- Carries torque from a turret motor to an ER32 collet at 6,000 rpm.
- Datum: front face of the front bearing pair; + towards the cutter.
- Front pair: 35 bore, 0 to -37 with spacer; M35 x 1.5 locknut behind, 11 long.
- Rear bearing: 25 bore, -61 to -73, kept by a DIN 471 circlip.
- Seal lips: 45 shaft within +2 to +9, fitted from the tail; 23 shaft within -78 to -85.
- Cap: 44.5 bore, 0 to +2; 64 bore, +8 to +17.5, where coolant must be thrown off.
- Drive: 8 mm slot, entered sideways; tail ends at -136.5.
- Collet seat: mouth 32 at +38.5, 8° a side, 42 deep or more. Nut: M40 x 1.5, back face at +23.
- Loads: 40 N m; 2,000 N sideways at +91; 3,000 N thrust; 130 N m on the nut, held by a hook spanner.
- Yearly need: 1,000.

Hard running surfaces and a tough core call for 20MnCr5, turned, carburised to 60 HRC and ground. The threads are masked and stay soft. One piece avoids a joint between drive and collet.

Diameters fall towards the tail, so every bearing goes on from there. Reliefs at the ground shoulders let the wheel run out.

The tang thins to 7 mm at its relief, where 40 N m gives about 140 MPa of shear. Its end is crowned, and 30 degree edge bevels lead it into the slot. The worst bending is beside the front shoulder, 34.5 outside over the 24 socket: 2,000 x 93 / 3,090 = 60 MPa.

A 63 mm slinger runs 0.5 mm clear of the cap's bore, with a gutter round it. In front, a 76 mm flange covers the cap's bore and carries four notches, 7 wide and 3 deep, for the spanner. A tapered lead from 41.5 to 45 opens the front seal's lip.

The part in build123d (millimetres):

```python
"""Spindle. z = 0 lies 45 behind the brief's datum, the front face of the front bearing pair; +z runs towards the cutter."""

from math import dist, radians, sqrt, tan
from build123d import *

EDGE = 0.5
BREAK = 0.3
K5 = 0.01
P4_FIT = 0.003  # on the front journal; its bearings are picked by their marked bores for a grip of 0.004 to 0.008
FRONT_ID, FRONT_OD, FRONT_W = FRONT_BEARING = 35, 72, 17  # 7207
REAR_ID, REAR_OD, REAR_W = REAR_BEARING = 25, 47, 12  # 6005
FRONT_JOURNAL = FRONT_ID + P4_FIT
REAR_JOURNAL = REAR_ID + K5
LAND_D = 45
SHAFT_D = 23
LAND_LEAD_D, LAND_LEAD_L = LAND_D - 3.5, 4  # ISO 6194 lead-in: the front seal goes on lip first
SHOULDER_Z, REAR_SHOULDER_Z, WAIST_D, SPACER_L = 45, -16, 30, 3
SPACER_Z = SHOULDER_Z - FRONT_W - SPACER_L
STACK_Z = SPACER_Z - FRONT_W
REAR_Z = REAR_SHOULDER_Z - REAR_W
CLIP_D = 23.9
CLIP_GROOVE_W = 1.3
LOCKNUT_L = 11
LOCKNUT_Z = STACK_Z - LOCKNUT_L
TANG_END, TANG_ROOT, TANG_D, TANG_T, CROWN_R = -91.5, -75.3, 22.4, 8, 20
TANG_FLAT_W, TANG_LEAD, TANG_RELIEF_R, TANG_RELIEF = 17.6, 30, 2, 0.5
LEAD_W, LEAD_RUNOUT_D, LEAD_END = 2.2, 6, TANG_ROOT - 3.1  # lead-in bevels along the flats
LEAD_X, LEAD_Y = TANG_FLAT_W / 2 + LEAD_W, TANG_T / 2 - LEAD_W * tan(radians(TANG_LEAD))
CENTRE_D, CENTRE_CONE_D, CENTRE_DEPTH = 1.6, 3.15, 4  # 60 degree centre hole
FLANGE_D, FLANGE_BACK, FLANGE_FRONT = 76, 63.5, 68
NOTCHES, NOTCH_W, NOTCH_DEPTH = 4, 7, 3
NOTCH_R = 1  # the square corners are rounded for the quench
SLINGER_D = 63
SLINGER_Z = 55.5
GUTTER_Z = 58
GUTTER_R = 1.5
NOSE_M, NOSE_Z, MOUTH_D, TAPER, SOCKET_D, SOCKET_DEPTH = 40, 83.5, 32, 8, 24, 46  # ISO 15488 ER32
TAPER_END = NOSE_Z - (MOUTH_D - SOCKET_D) / 2 / tan(radians(TAPER))
CROWN_Z = TANG_END + CROWN_R - sqrt(CROWN_R**2 - (TANG_D / 2) ** 2)
SPINDLE_TAIL = [(TANG_D, CROWN_Z), (TANG_D, TANG_ROOT), (SHAFT_D, TANG_ROOT + EDGE), (SHAFT_D, REAR_Z - 4),
                (REAR_JOURNAL, REAR_Z - 3), (REAR_JOURNAL, REAR_SHOULDER_Z), (WAIST_D, REAR_SHOULDER_Z, EDGE),
                (WAIST_D, LOCKNUT_Z - 1), (FRONT_ID, LOCKNUT_Z - 1, 1), (FRONT_ID, STACK_Z - 1),
                (FRONT_JOURNAL, STACK_Z), (FRONT_JOURNAL, SHOULDER_Z), (LAND_LEAD_D, SHOULDER_Z),
                (LAND_D, SHOULDER_Z + LAND_LEAD_L), (LAND_D, SLINGER_Z), (SLINGER_D, SLINGER_Z, BREAK),
                (SLINGER_D, FLANGE_BACK, 1), (FLANGE_D, FLANGE_BACK, BREAK)]
SPINDLE_NOSE = [(FLANGE_D, FLANGE_FRONT, BREAK), (NOSE_M, FLANGE_FRONT), (NOSE_M, NOSE_Z, 1)]
SPINDLE_IN = [(SOCKET_D, NOSE_Z - SOCKET_DEPTH), (SOCKET_D, TAPER_END), (MOUTH_D, NOSE_Z)]
CLIP_GROOVE = (CLIP_D, REAR_Z - CLIP_GROOVE_W, CLIP_GROOVE_W)
TAIL_GROOVES = [(SHAFT_D - 0.5, REAR_Z - 6, 2), (REAR_ID - 0.5, REAR_SHOULDER_Z - 2, 2), (FRONT_ID - 2.3, STACK_Z - 2, 3),
                (LAND_D - 0.5, SLINGER_Z - 2, 2)]
SHOULDER_RELIEF, NOSE_RELIEF = (FRONT_ID - 0.5, SHOULDER_Z - 2, 2), (NOSE_M - 2.3, FLANGE_FRONT, 2.3)


def chamfered(outline):
    """The (radius, z) corners of an outline, with its chamfers cut."""
    corners = [(d / 2, z) for d, z, *_ in outline]
    points = []
    for i, (r, z) in enumerate(corners):
        if len(outline[i]) == 2:
            points.append((r, z))
            continue
        for other in (corners[i - 1], corners[(i + 1) % len(corners)]):
            share = outline[i][2] / dist((r, z), other)
            points.append((r + (other[0] - r) * share, z + (other[1] - z) * share))
    return points


def section(outside, inside):
    """The half section between two outlines."""
    with BuildSketch(Plane.XZ) as sketch:
        Polygon(*chamfered(outside + inside[::-1]), align=None)
    return sketch.sketch.face()


def cut_grooves(grooves, open_to):
    for root, z, width in grooves:
        small, large = sorted((root, open_to))
        revolve(section([(large, z), (large, z + width)], [(small, z), (small, z + width)]), Axis.Z, mode=Mode.SUBTRACT)


def drill(diameter, depth, point=140):
    """Blind holes with the drill's point, at the current locations."""
    down = (Align.CENTER, Align.CENTER, Align.MAX)
    Cylinder(diameter / 2, depth, align=down, mode=Mode.SUBTRACT)
    with Locations((0, 0, -depth)):
        Cone(0, diameter / 2, diameter / 2 / tan(radians(point / 2)), align=down, mode=Mode.SUBTRACT)


with BuildPart() as spindle:
    with Locations((0, 0, TANG_END + CROWN_R)):
        Sphere(CROWN_R)
    split(bisect_by=Plane.XY.offset(CROWN_Z), keep=Keep.BOTTOM)
    revolve(section(SPINDLE_TAIL + SPINDLE_NOSE, [(0, CROWN_Z), (0, NOSE_Z - SOCKET_DEPTH)] + SPINDLE_IN), Axis.Z)
    cut_grooves([CLIP_GROOVE, *TAIL_GROOVES, SHOULDER_RELIEF, NOSE_RELIEF], FLANGE_D)
    with Locations((0, 0, GUTTER_Z)):
        Torus(SLINGER_D / 2, GUTTER_R, mode=Mode.SUBTRACT)
    for side in (0, 180):
        with BuildSketch(Plane.XY.offset(LEAD_END).rotated((0, 0, side))):
            Polygon((-LEAD_X, LEAD_Y), (-TANG_FLAT_W / 2, TANG_T / 2), (TANG_FLAT_W / 2, TANG_T / 2), (LEAD_X, LEAD_Y),
                    (LEAD_X, SHAFT_D), (-LEAD_X, SHAFT_D), align=None)
        extrude(amount=TANG_END - LEAD_END, mode=Mode.SUBTRACT)
        with BuildSketch(Plane.YZ.rotated((0, 0, side))), Locations((TANG_T / 2 - TANG_RELIEF, TANG_ROOT - TANG_RELIEF_R)):
            SlotOverall(SHAFT_D, 2 * TANG_RELIEF_R, align=(Align.MIN, Align.CENTER))
        extrude(amount=SHAFT_D, both=True, mode=Mode.SUBTRACT)
        with Locations(*[Rot(0, 0, side) * Pos(x, LEAD_Y, LEAD_END) * Rot(-90, 0, 0) for x in (-LEAD_X, LEAD_X)]):
            with Locations((0, 0, TANG_T + LEAD_RUNOUT_D / 2 * tan(radians(TANG_LEAD)))):
                drill(LEAD_RUNOUT_D, TANG_T, 180 - 2 * TANG_LEAD)
    with Locations(Pos(0, 0, TANG_END) * Rot(180, 0, 0)):
        CounterSinkHole(CENTRE_D / 2, CENTRE_CONE_D / 2, CENTRE_DEPTH, 60)
    with BuildSketch(Plane.XY.offset(FLANGE_BACK)), PolarLocations(FLANGE_D / 2, NOTCHES):
        RectangleRounded(2 * NOTCH_DEPTH, NOTCH_W, NOTCH_R)
    extrude(amount=FLANGE_FRONT - FLANGE_BACK, mode=Mode.SUBTRACT)

result = spindle.part
```
